Heat from a blotting stack passes through a stainless pressure plate into an aluminium heat sink. Neither face is perfectly flat, so something must fill the joint between them.

- Sink: a flat underside, 76 x 196 mm. A rubber seal runs round it on the plate, so nothing may stick out past that outline.
- Plate: four weld studs rise from it at x ±32, y ±50 mm from the middle. Each has a base 4.5 mm across and 0.8 mm high, for which the sink is countersunk. Nuts on the studs clamp the joint.
- Heat: up to 150 W, entering over a gel of 130 x 80 mm.
- Temperature: the sink is held to 70 °C, and the gel must stay below 80 °C.
- The joint needn't insulate electrically.
- Two assemblers lay it in by hand.
- 6,000 a year.

Only 10 K lie between the sink's limit and the gel's, so this joint must be thin as well as compliant. I use silicone sheet filled with ceramic, 0.5 mm thick.

Taken at 1 W/m K, and counting only the area over the gel, it costs 150 x 0.0005/(1 x 0.130 x 0.074) = 7.8 K at full power. A 1 mm sheet would cost 16 K, more than there is. Plate and stack add their own drop, so the gel's limit is still to be tested at full power.

The outline is 74 x 194 mm, 1 mm inside the sink's all round. The sink's own 76 x 196 mm would use the whole face but leave no gap to the seal. The pad can shift 0.25 mm on the studs' bases, and a steel-rule die can cut it a few tenths of a millimetre too large, so at that size it could stick out under the seal. The 1 mm covers both. Corners are rounded by 1 mm. Four 5 mm holes pass the studs' bases with 0.25 mm to spare all round, so no rubber is trapped under them to hold the faces apart.

A steel-rule die cuts outline and holes in one stroke. The pattern is symmetrical, so the assembler can lay the pad in either way up or round.

The model, in build123d:

```python
"""Thermal pad."""

from build123d import *

CUT = Mode.SUBTRACT
SIDES = (-1, 1)
STATION_Y = 57
PAD_T = 0.5
SINK_W = 76
SINK_L = 196
RAIL_W = 12
RAIL_X = (SINK_W - RAIL_W) / 2
STUDS = [(-s * RAIL_X, STATION_Y + t * 50) for s in SIDES for t in SIDES]  # the plate's weld studs
PAD_HOLE = 5
PAD_INSET = 1  # keeps the pad's edge clear of the seal round the sink

with BuildPart() as sheet:
    with BuildSketch():
        RectangleRounded(SINK_W - 2 * PAD_INSET, SINK_L - 2 * PAD_INSET, 1)
        with Locations(*[(x, y - STATION_Y) for x, y in STUDS]):
            Circle(PAD_HOLE / 2, mode=CUT)
    extrude(amount=PAD_T)

result = sheet.part
```
